- One cap closes each end of an upright guide profile in a gluing machine and carries the guide's front cover. Top and bottom should be the same piece: 600 a year.
- Datum: the profile's middle (y) and its rail seats (z, forward).
- Profile end: y ±49, z -28 to 15, with M4 threads at y ±45, z -24 and 11.
- Cover: 76 mm wide, its back at z 25, held by M3 screws at y ±14 that come from the front.
- At the bottom, an M4 belt tension screw bears on the cap at y 0, z -12.5, with 80 N.
- At the top, a switch cable of 2.5 mm leaves at y 24, z 5, through a snap-in bush for a 6.5 mm hole.

Both ends must take one piece, so it carries the holes for both duties: a 4.5 mm hole for the tension screw and a 6.5 mm hole for the cable. At each end one of them is idle, which costs less than a second part number.

The outline follows the neighbours. It is 98 mm wide over the profile, then steps in to 76 mm and rises to z 25, where the cover rests. That shape is flat, so it is laser-cut from 6061-T6 and drilled in a jig.

The cover's screws set the thickness. They enter the front edge, and 6.35 mm leaves about 1.7 mm of metal on either side of an M3 thread. Strength then follows: 80 N midway between screws 90 mm apart gives 1,800 N·mm, and about 6 MPa across the section through the tension hole.

CAD program (FreeCAD, mm):

```python
"""Z cap. Closes either end of the Z body, and carries the cover."""

import math
import FreeCAD as App
import Part
from FreeCAD import Vector

PITCH = {3: 0.5, 4: 0.7, 5: 0.8, 6: 1.0}
CLEAR = {3: 3.4, 4: 4.5, 5: 5.5, 6: 6.6}
RAIL_Y = 24
BACK = -28
LIP = 15
BED_W, BED_PORT_Y, BED_PORT_Z = 98, 45, (-24, 11)
BELT_Z = -12.5
SWITCH_WAY = 6.5
COVER_W = 76
COVER_BACK = 25
COVER_SCREW_Y = 14
Z_CAP_T = 6.35
RIGHT = Vector(1, 0, 0)
UP = Vector(0, 0, 1)


def pair(v, middle=0):
    return (middle - v, middle + v)


def grid(xs, ys, zs=0):
    """Every point that the given values make."""
    xs, ys, zs = (v if isinstance(v, (tuple, list)) else (v,) for v in (xs, ys, zs))
    return [Vector(x, y, z) for x in xs for y in ys for z in zs]


def mirrored(half):
    """A whole outline from the half that has x >= 0."""
    return half + [(-p[0], *p[1:]) for p in half[::-1]]


def drilled(place, way, *steps, point=False):
    """A hole down from the face, in steps of (diameter, depth); a blind one ends in the drill's point."""
    tools, top = [], 0
    for d, depth in steps:
        tools.append(Part.makeCylinder(d / 2, depth - top, place - way * top, -way))
        top = depth
    if point:
        r = steps[-1][0] / 2
        tools.append(Part.makeCone(r, 0, r * math.tan(math.radians(20)), place - way * top, -way))
    return tools


def tapped(place, way, m, depth, blind=False):
    """A metric thread; a blind one is drilled three pitches deeper."""
    return drilled(place, way, (m, depth), *[(m - PITCH[m], depth + 3 * PITCH[m])] * blind, point=blind)


def clearance(place, way, m, depth):
    """A screw's clearance hole."""
    return drilled(place, way, (CLEAR[m], depth))


TENSION_Z = BELT_Z  # a tension screw pulls in line with its belt
Z_CAP_WAY = (RAIL_Y, 5)  # the home switch's cable leaves here

# corners (y, z, radius)
outline = mirrored([(BED_W / 2, BACK, 1), (BED_W / 2, LIP + 0.5, 1), (COVER_W / 2, LIP + 0.5, 3), (COVER_W / 2, COVER_BACK, 1)])
points = [Vector(-Z_CAP_T / 2, y, z) for y, z, _ in outline]
cap = Part.Face(Part.makePolygon(points + points[:1])).extrude(RIGHT * Z_CAP_T)
for radius in (3, 1):
    corners = [Vector(0, y, z) for y, z, r in outline if r == radius]
    cap = cap.makeFillet(radius, [e for e in cap.Edges if any((e.CenterOfMass - c).Length < 1e-3 for c in corners)])

holes = []
for p in grid(Z_CAP_T / 2, pair(BED_PORT_Y), BED_PORT_Z) + grid(Z_CAP_T / 2, 0, TENSION_Z):
    holes += clearance(p, RIGHT, 4, Z_CAP_T)
holes += drilled(Vector(Z_CAP_T / 2, *Z_CAP_WAY), RIGHT, (SWITCH_WAY, Z_CAP_T))
for p in grid(0, pair(COVER_SCREW_Y), COVER_BACK):
    holes += tapped(p, UP, 3, 7, blind=True)
for hole in holes:
    cap = cap.cut(hole)

result = cap.removeSplitter()
Part.show(result)
```
